Pressure tanks for resin and solvent need threaded connections in walls too thin to thread.

- Wall: stainless steel, 3 mm, with a 20.2 mm hole.
- Places: the side of shells 280 and 150 mm in outside diameter, and a shallow cone sloping 1 in 7, where the axis stays vertical.
- Beside it on the shells: a flange 13 mm wide, its underside 16 mm above the hole's middle. On the 150 mm shell also a hoop, equally wide, its top 13 mm below the hole's middle.
- It must reach through the wall all round its end, and be welded from outside.
- It takes a G1/4 air elbow with 8 mm of thread and a 16 mm hexagon, or a level probe with 10 mm of thread. The probe passes through into the tank.
- Pressure: 3 bar. Contents: resin, hardener or flushing solvent.
- One piece for all places; five per machine, 600 a year.

A plain round socket fits every place, because nothing about it depends on the tank's curve. It is turned from 304 bar, which welds to the stainless wall and stands the solvent.

The outside is 20 mm, for 0.1 mm of play all round in the hole. That leaves 3.4 mm of metal outside the G1/4 thread and a face wide enough for the elbow's hexagon.

It is 18 mm long, 4 of them meant for the wall. On the 150 mm shell the curve puts the inner surface up to 3.7 mm deep at the socket's edge, so the end's face still comes through, by 0.3 mm; its chamfer starts 0.2 mm inside the wall. On the cone it is set 1 mm deeper. The 14 mm outside keep the hexagon away from the weld, but not the thread: that ends 2 mm from the shell, and on the cone 1 mm from the wall at the axis and level with it on the low side. So a G1/4 tap is run through it after welding.

On the shells the socket is welded in before flange and hoop go on, because they leave gaps of only 6 and 3 mm beside it, too narrow for a torch. The weld's leg is kept to 2 mm, so that the hoop clears it. The flange is then welded to the shell from inside, where the socket isn't in the way, and the hoop's weld, which needn't be tight, stops short of the socket.

The thread is 12 mm deep, enough for the probe's 10. Its 11.8 mm core hole runs right through. Both outer edges have 0.5 mm chamfers.

The model, in CadQuery:

```python
"""Air socket."""

import cadquery as cq

SOCKET_OUT = 14
G14 = (13.157, 1.337)
CORE = {G14[0]: 11.8}

AIR_SOCKET_D = 20

r = AIR_SOCKET_D / 2
socket = (
    cq.Workplane("XY", origin=(0, 0, -4))
    .circle(r)
    .extrude(SOCKET_OUT + 4)
    .edges("%CIRCLE")
    .chamfer(0.5)
)
socket = socket.faces(">Z").workplane(origin=(0, 0, SOCKET_OUT)).hole(G14[0], 12)
socket = socket.faces(">Z").workplane(origin=(0, 0, SOCKET_OUT)).hole(CORE[G14[0]])

result = socket
```
